- Job: carry about 0.9 kg of electronics in a wall box, so that they can be wired on the bench and fitted as one unit.
- Datum: middle of the box's four bosses, x across, y up.
- Box: four bosses, 12 mm across, M4, at (±66, ±100). Inside, the box is 169 mm wide and about 278 mm high at this depth.
- Wall bolts at (±60, ±122), with 15 mm washers, must stay reachable with the plate in place.
- Mounting rail, 156 × 35: M4 at x = −60, 0, 60, y = −48.
- Computer: M4 at (±53, 70) and (±53, 90). Its case covers x ±48, y 62 to 126.
- Circuit board: six M3 points at x = −55, 0, 55, y = 9 and 49, held 8 mm clear of the plate.
- Earth point: M4 at (70, 62), in metal contact.
- Cable post: M4 at (68, −14).
- Dry, inside a sealed box; 150 a year.

Devices must be fitted and changed from the front, because nobody can hold a nut behind the plate once it is in the box. Self-clinching hardware does that, and 2 mm 5052 sheet is ductile enough to flow round it. The holes are 5.4 mm for eight M4 nuts, 4.2 mm for six standoffs and 4 mm for the post's stud. They are drilled and reamed, since clinching needs a close hole; the laser cuts the outline and the four 4.5 mm fixing holes.

The plate is 160 mm wide and runs from y = −108 to 108. A tongue 96 mm wide goes on to y = 128, behind the computer's case. This outline passes the washers of the wall bolts by 4.5 mm or more, so the box can be hung with its electronics in.

The sheet stays uncoated. The earth terminal then lies on bare metal, and no masking is needed.

The model, in FreeCAD:

```python
"""Equipment plate."""

import FreeCAD as App
import Part
from FreeCAD import Vector

PLATE_BOSSES = [(x, y) for y in (100, -100) for x in (-66, 66)]
PLATE_T, PLATE_W, PLATE_FOOT, PLATE_SHOULDER, PLATE_TOP, PLATE_TOP_W = 2, 160, -108, 108, 128, 96
RAIL_Y = -48
RAIL_SCREWS = (-60, 0, 60)
BOARD_Y = 29
BOARD_HOLES = (110, 40)
COMPUTER_Y = 94
COMPUTER_HOLES = (106, 20)
PLATE_EARTH = (70, 62)
POST_AT = (68, -14)
CLEAR = {2: 2.4, 3: 3.4, 4: 4.5, 6: 6.6, 8: 9}
STANDOFF_D, CLINCH_D = 4.2, 5.4  # holes for self-clinching M3 standoffs and M4 nuts


def holes(places, d):
    return [Part.makeCylinder(d / 2, PLATE_T + 2, Vector(x, y, -1)) for x, y in places]


BOARD_SCREWS = [(sx * BOARD_HOLES[0] / 2, sy * BOARD_HOLES[1] / 2) for sy in (1, -1) for sx in (1, 0, -1)]
COMPUTER_SCREWS = [(sx * COMPUTER_HOLES[0] / 2, sy * COMPUTER_HOLES[1] / 2) for sy in (1, -1) for sx in (1, -1)]
STANDOFFS = [(x, y + BOARD_Y) for x, y in BOARD_SCREWS]
PLATE_NUTS = [(x, RAIL_Y) for x in RAIL_SCREWS] + [(x, y + COMPUTER_Y - 14) for x, y in COMPUTER_SCREWS] + [PLATE_EARTH]


def equipment_plate_outline():
    x, top = PLATE_W / 2, PLATE_TOP_W / 2
    points = [(-x, PLATE_FOOT), (x, PLATE_FOOT), (x, PLATE_SHOULDER), (top, PLATE_SHOULDER), (top, PLATE_TOP), (-top, PLATE_TOP), (-top, PLATE_SHOULDER), (-x, PLATE_SHOULDER)]
    return Part.Face(Part.makePolygon([Vector(px, py, 0) for px, py in points + points[:1]]))


outline = equipment_plate_outline()
t = PLATE_T

sheet = outline.extrude(Vector(0, 0, t))
corners = [e for e in sheet.Edges if e.BoundBox.ZLength > t / 2]
sheet = sheet.makeFillet(4, corners)
sheet = sheet.cut(
    holes(PLATE_BOSSES, CLEAR[4])
    + holes(PLATE_NUTS, CLINCH_D)
    + holes(STANDOFFS, STANDOFF_D)
    + holes([POST_AT], 4)
)

result = sheet
Part.show(result)
```
